- 4,000 a year, for the drive wheels of an 18 kg indoor robot.
- Carries the wheel and takes torque from a gearmotor, whose own shaft must bear no weight.
- Datum: the motor's mounting face, counted toward the wheel.
- Motor shaft: 8 mm, ending at 21 mm, with a 3 x 3 x 12 key centred at 14 mm. The motor's flange ends at 6 mm.
- Housing: 24 mm bore ahead of the bearings; a 7 mm hole at 16 mm lets a hex key in from above.
- Two 6001 bearings (12 mm bore, inner ring 17 mm outside) at 27 to 35 and 41 to 49 mm, with 6 mm spacers after each.
- Wheel: 12 mm bore from 55 to 85 mm, for a 4 x 4 x 14 key. It must come off for service.
- Loads: 4 N m peak; 330 N at the wheel's middle (70 mm) if the robot lands on one wheel.

The bearings and the wheel fix the shaft at 12 mm, and bending allows it. The wheel's middle is 25 mm outside the outer bearing's, so 330 N gives 330 x 25 / 170 = 49 MPa in a 12 mm shaft. That is low for C45.

The axle is 77.5 mm long and turned from both ends. The motor end is a 20 mm socket, 16.5 mm deep, bored 8 mm. Its keyway is slotted, and an 11.4 mm groove at the bottom gives the tool room to run out. An M5 set screw, in line with the housing's hole, holds the key down.

A 16 mm shoulder stops the first bearing and stays within its inner ring. The bearing seats are ground to 12.006 mm for a press fit. Beyond them the shaft drops to 11.98 mm, so the wheel slides off. The shaft ends 0.5 mm inside the wheel's face, so an M6 end screw clamps the hub and not the shaft.

The model, in FreeCAD:

```python
"""Axle. z runs toward the wheel from the socket's mouth, which lies 7 mm beyond the motor's mounting face.
Constants that end in _X count from the robot's middle, with that face at 120."""

import FreeCAD as App
import Part
from FreeCAD import Vector

WHEEL_W = 30
WHEEL_X = 175
MOTOR_X = 120
MOTOR_SHAFT = 8
FLANGE_T = 4
HOUSING_X = MOTOR_X + FLANGE_T
HOUSING_L = 45
AXLE_D, AXLE_X, COUPLING_D, COUPLING_L, AXLE_SET_X = 12, MOTOR_X + 7, 20, 17, MOTOR_X + 16
MOTOR_KEY = (3, 3, 12)
MOTOR_KEYWAY_R = 5.4
WHEEL_KEY = (4, 4, 14)
WHEEL_KEY_X = WHEEL_X + 8
WHEEL_KEY_FLOOR = 3.5
AXLE_SOCKET = 16.5
AXLE_TAP = (6, 12, 15)
KEYWAY_RELIEF_D, KEYWAY_RELIEF_W = 11.4, 3  # the groove at the socket's end, into which the slotting tool runs out
AXLE_BEARING_X = (HOUSING_X + 23, HOUSING_X + 37)


def turned(outline):
    """A section (radius, z) to revolve about z."""
    points = [Vector(r, 0, z) for r, z in outline]
    return Part.Face(Part.makePolygon(points + points[:1]))


def tapped_hole(z, d, depth, drilled):
    down = Vector(0, 0, -1)
    thread = Part.makeCylinder(d / 2, depth, Vector(0, 0, z), down)
    return thread.fuse(Part.makeCylinder({3: 2.5, 4: 3.3, 5: 4.2, 6: 5}[d] / 2, drilled, Vector(0, 0, z), down))


def axle_outline():
    end, seat, step = WHEEL_X + WHEEL_W - 0.5 - AXLE_X, AXLE_BEARING_X[0] - AXLE_X, HOUSING_X + HOUSING_L + 2 - AXLE_X
    r, slip = AXLE_D / 2 + 0.003, AXLE_D / 2 - 0.01  # k5 for the bearings, f6 for the wheel
    return [(slip - 0.5, end), (slip, end - 0.5), (slip, step), (r, step - 1), (r, seat), (8, seat), (8, seat - 1), (COUPLING_D / 2, COUPLING_L), (COUPLING_D / 2, 0)]


def keyseat(key, floor, z):
    r = key[0] / 2
    top = z + (key[2] + 0.2) / 2
    bottom = z - (key[2] + 0.2) / 2
    a, b = Vector(-r, floor, bottom + r), Vector(-r, floor, top - r)
    c, d = Vector(r, floor, top - r), Vector(r, floor, bottom + r)
    outline = Part.Wire([
        Part.LineSegment(a, b).toShape(),
        Part.Arc(b, Vector(0, floor, top), c).toShape(),
        Part.LineSegment(c, d).toShape(),
        Part.Arc(d, Vector(0, floor, bottom), a).toShape(),
    ])
    return Part.Face(outline).extrude(Vector(0, key[1], 0))


def keyway(key, radius, length):
    return Part.makeBox(key[0], radius, length, Vector(-key[0] / 2, 0, 0))


end = axle_outline()[0][1]
section = turned(axle_outline() + [(MOTOR_SHAFT / 2 + 0.4, 0), (MOTOR_SHAFT / 2, 0.7), (MOTOR_SHAFT / 2, AXLE_SOCKET), (0, AXLE_SOCKET), (0, end)])
axle = section.revolve(Vector(0, 0, 0), Vector(0, 0, 1), 360)

axle = axle.cut(tapped_hole(end, *AXLE_TAP))
axle = axle.cut(Part.makeCylinder((MOTOR_SHAFT - 0.2) / 2, AXLE_SOCKET + 0.6))
axle = axle.cut(Part.makeCylinder(5 / 2, COUPLING_D, Vector(0, 0, AXLE_SET_X - AXLE_X), Vector(0, 1, 0)))
axle = axle.cut(keyseat(WHEEL_KEY, WHEEL_KEY_FLOOR, WHEEL_KEY_X - AXLE_X))
axle = axle.cut(keyway(MOTOR_KEY, MOTOR_KEYWAY_R, AXLE_SOCKET - 1))
axle = axle.cut(Part.makeCylinder(KEYWAY_RELIEF_D / 2, KEYWAY_RELIEF_W, Vector(0, 0, AXLE_SOCKET - KEYWAY_RELIEF_W)))

result = axle.removeSplitter()
Part.show(result)
```
